On the right flank of a robot's wrist there are two M6 threads to which a customer can screw a bracket. Until then something should close that place and keep weld spatter out of the threads.

- The flank is flat for about 70 mm above and below the forearm's axis.
- The threads are 36 mm above and below that axis, on one upright line, and 12 mm deep.
- An M10 screw plug sits 44 mm behind that line and must stay free.
- A raised rim begins 21 mm in front of it.
- No load; the arm accelerates hard, and the piece must not rattle.
- It has to come off with one hexagon key.
- 300 a year.

Nothing loads this piece, so the simplest flat blank will do: 3 mm S235, laser-cut and painted like the wrist.

It is 40 mm wide and 100 high. The width comes from the neighbours: 20 mm to the front stays just clear of the raised rim, and 20 mm to the rear leaves the screw plug well free. The height puts 14 mm of plate beyond each screw, and still lies on the flat part of the flank.

Two 6.6 mm holes, 72 mm apart, let M6 screws through with enough play for a cast and drilled part. At 3 mm the plate stays flat under the screw heads and doesn't drum, and a 12 mm screw still gets 9 mm of thread.

The corners are rounded to 6 mm, so that they don't catch hoses or sleeves. There is no gasket, since both threads are blind and lead nowhere.

The part in CadQuery (millimetres):

```python
"""Neck plate."""

import cadquery as cq

SIDES = (-1, 1)  # below, above
CLEAR = {4: 4.5, 5: 5.5, 6: 6.6, 8: 9, 10: 11, 12: 13.5, 16: 17.5, 20: 22}

result = (
    cq.Workplane("XY")
    .rect(40, 100)
    .extrude(3)
    .edges("|Z")
    .fillet(6)
    .pushPoints([(0, s * 36) for s in SIDES])
    .circle(CLEAR[6] / 2)
    .cutThruAll()
)
```
